Something must hold the outer ring of a motor's front ball bearing in its aluminium seat, against 315 N of thrust from the shaft. The ring is 52 mm across, with a flat face from 43.4 to 51 mm, and that face is the datum. It stands 0.2 mm proud of the seat's boss, which has four M3 threads on a 58 mm circle. A 31 mm shaft collar turns in the middle. The winding's insulation begins 6 mm behind the datum, and the space is 70 mm across. The place is dry, warm and out of reach once the motor is closed; 20,000 a year.

A flat steel ring is enough: 315 N over four screws is 79 N each. It is blanked from S355, 3 mm thick, then drilled and countersunk in a jig and zinc plated.

The hole of 46 mm clears the bearing's shields and the turning collar, and still leaves a contact 2.5 mm wide on the ring's face. Since the ring stands 0.2 mm proud, the screws pull the cap against it and never bottom on the boss.

Height decides the screws. From the cap's rear face, 3 mm remain to the winding's insulation, and an ordinary M3 cap head is 3 mm high and would touch it. I sink the heads instead. A 90 degree countersink, 6.72 mm across, goes about 1.7 mm deep, so 1.3 mm of full hole is left beneath it. The outside of 68 mm leaves 1.6 mm beyond the countersinks.

CAD program (build123d, mm):

```python
"""Bearing cap. z = 0 bears on the front bearing's outer ring. Its screws are sunk, to keep them away from the coils."""

from build123d import *

CLEARANCE = {3: 3.4, 4: 4.5, 5: 5.5}
SUNK_HEAD = (6.72, 2)  # ISO 10642 M3: across and key
RETAINER_OD, RETAINER_ID, RETAINER_T = 68, 46, 3  # the bearing cap
RETAINER_PCD = 58

with BuildPart() as cap:
    with BuildSketch():
        Circle(RETAINER_OD / 2)
        Circle(RETAINER_ID / 2, mode=Mode.SUBTRACT)
    extrude(amount=RETAINER_T)
    with Locations((0, 0, RETAINER_T)):
        with PolarLocations(RETAINER_PCD / 2, 4):
            CounterSinkHole(CLEARANCE[3] / 2, SUNK_HEAD[0] / 2, counter_sink_angle=90)

result = cap.part
```
